Locking pliers turn on one main pivot, and this is the piece that forms it.

- It runs through 6 mm holes in two handle cheeks, each 2.5 mm thick, 12.3 mm over their outsides.
- Between the cheeks a hardened jaw plate 7 mm thick, also with a 6 mm hole, must turn freely, with 0.1 to 0.2 mm of play on the diameter.
- The pivot must stay tight in the cheeks for the life of the tool and never need adjusting.
- Worst load: 13.3 kN from the jaw plate, across the axis.
- The ends are handled and mustn't catch.
- It is fitted by hand at a bench, after the cheeks and jaw have been hardened and plated.
- Damp, oil and grit. 50,000 a year.

Bending decides this pivot. With the load spread over the 7 mm plate and carried at the middle of each cheek, the moment is 6.65 kN × (4.9 − 1.75) mm = 21 N m. A soft shank of this size would bend, yet a hard rivet can't be headed at the bench.

So the rivet is cold headed from boron steel 23MnB4, and only the shank is induction hardened, to 38 HRC and 0.9 mm deep. The tail stays soft for the second head. The skin's plastic modulus is (5.85³ − 4.05³) / 6 = 22.3 mm³. Even without the core it sees 940 MPa, under the roughly 1,050 MPa at which such steel yields.

The 5.85 mm shank leaves 0.15 mm of play in the jaw. Domed heads, 7.4 mm across and 2.3 mm high, clamp the cheeks and don't catch. It is nickel plated before setting.

The model, in CadQuery:

```python
"""Main rivet."""

import math

import cadquery as cq

PIVOT_RIVET = (5.85, 7.4, 2.3)
PLATE = 7
FIXED_SHEET = 2.5
SIDE_PLAY = 0.15                                # set on a shim, jaw by jaw, as the rivet draws the walls in
CHEEKS = PLATE + 2 * (SIDE_PLAY + FIXED_SHEET)


def rivet(shank, head_d, head, grip):
    top = grip / 2 + head
    radius = (head_d**2 / 4 + head**2) / (2 * head)
    half = math.atan2(head, head_d / 2)         # half the angle from the crown to the rim
    x, z = radius * math.sin(half), top - radius * (1 - math.cos(half))
    return (
        cq.Workplane("XZ")
        .moveTo(0, top)
        .threePointArc((x, z), (head_d / 2, grip / 2))
        .lineTo(shank / 2, grip / 2)
        .lineTo(shank / 2, -grip / 2)
        .lineTo(head_d / 2, -grip / 2)
        .threePointArc((x, -z), (0, -top))
        .close()
        .revolve(360, (0, 0), (0, 1))
    )


result = rivet(*PIVOT_RIVET, CHEEKS)
```
